An outdoor electronics cabinet, 380 mm square at the front, needs a door that keeps out rain to IP65 and swings open by about 100°. Taking the door's outer face and the cabinet's left edge (on the right as one faces the door) as datum, it turns on two 4 mm pins, 8 in and 9.5 behind the face, held in ears 380 apart above and below, with a 0.8 washer under it. The cabinet's sealing edge forms a 336 mm square, 5.5 behind the face, and its front wall lies 19 behind; a quarter-turn lock, 22 across with flats at 20, sits 330 from the left edge at mid-height. It is opened by hand, and 25 are made a year.

A tray of 1.52 mm DC01 is stiff enough to press a seal from one lock, because its four edges are folded back by 14. The folds also reach past the sealing edge, so rain meets them first, and they end 5 short of the cabinet's front wall.

The hinge uses the same folds. Top and bottom each have a 4.3 hole for the pin, so no hinge leaf has to be welded on. The door is 378.4 high, which leaves 0.8 at each ear: the washer below and the same play above.

The lock's hole is 22.4 with flats 20.3 apart, so the lock can't turn in it.

The blank is laser-cut with all holes, then folded and powder-coated.

The model, in CadQuery:

```python
"""Door. Its outer face lies at x = -484.94 and looks to -x; y = -190 is the cabinet's left edge, and z = 0 its mid-height."""

import cadquery as cq

GA16 = 1.52
GA14 = 1.9
GA11 = 3.04
BODY_L = 1040
BODY_X = 250
X0 = BODY_X - BODY_L / 2
CAB_W = 380
CAB_H = 380
CAB_D = 210
DOOR_FLANGE = 14
CAB_BACK = X0 - GA14 - GA11
DOOR_X = CAB_BACK - CAB_D
HINGE_AT = (DOOR_X + 9.5, 8 - CAB_W / 2)
HINGE_PIN = 4
DOOR_PLAY = 0.8
LOCK_Y = 140


def folded(plane, v, half_length, t):
    """A sheet with flanges at -v and v, extruded both ways from a plane; the inside bend radius is t."""
    r = 2 * t
    return (
        cq.Workplane(plane)
        .moveTo(edge, v)
        .lineTo(DOOR_X + r, v)
        .tangentArcPoint((DOOR_X, v - r), relative=False)
        .lineTo(DOOR_X, r - v)
        .tangentArcPoint((DOOR_X + r, -v), relative=False)
        .lineTo(edge, -v)
        .lineTo(edge, t - v)
        .lineTo(DOOR_X + r, t - v)
        .tangentArcPoint((DOOR_X + t, r - v), relative=False)
        .lineTo(DOOR_X + t, v - r)
        .tangentArcPoint((DOOR_X + r, v - t), relative=False)
        .lineTo(edge, v - t)
        .close()
        .extrude(half_length, both=True)
    )


DOOR_H = CAB_H - 2 * DOOR_PLAY
LOCK_D = 22
LOCK_FLATS = 20

y, z, edge = CAB_W / 2, DOOR_H / 2, DOOR_X + DOOR_FLANGE
door = folded("XY", y, z - 2 * GA16, GA16).union(folded("XZ", z, y - 2 * GA16, GA16))

hinge_bore = cq.Workplane("XY").moveTo(*HINGE_AT).circle((HINGE_PIN + 0.3) / 2).extrude(z, both=True)

lock_plane = cq.Workplane("YZ", origin=(DOOR_X, LOCK_Y, 0))
lock_hole = (
    lock_plane.circle(LOCK_D / 2 + 0.2)
    .extrude(GA16)
    .intersect(cq.Workplane("YZ", origin=(DOOR_X, LOCK_Y, 0)).rect(LOCK_FLATS + 0.3, 2 * LOCK_D).extrude(GA16))
)

result = door.cut(hinge_bore).cut(lock_hole)
```
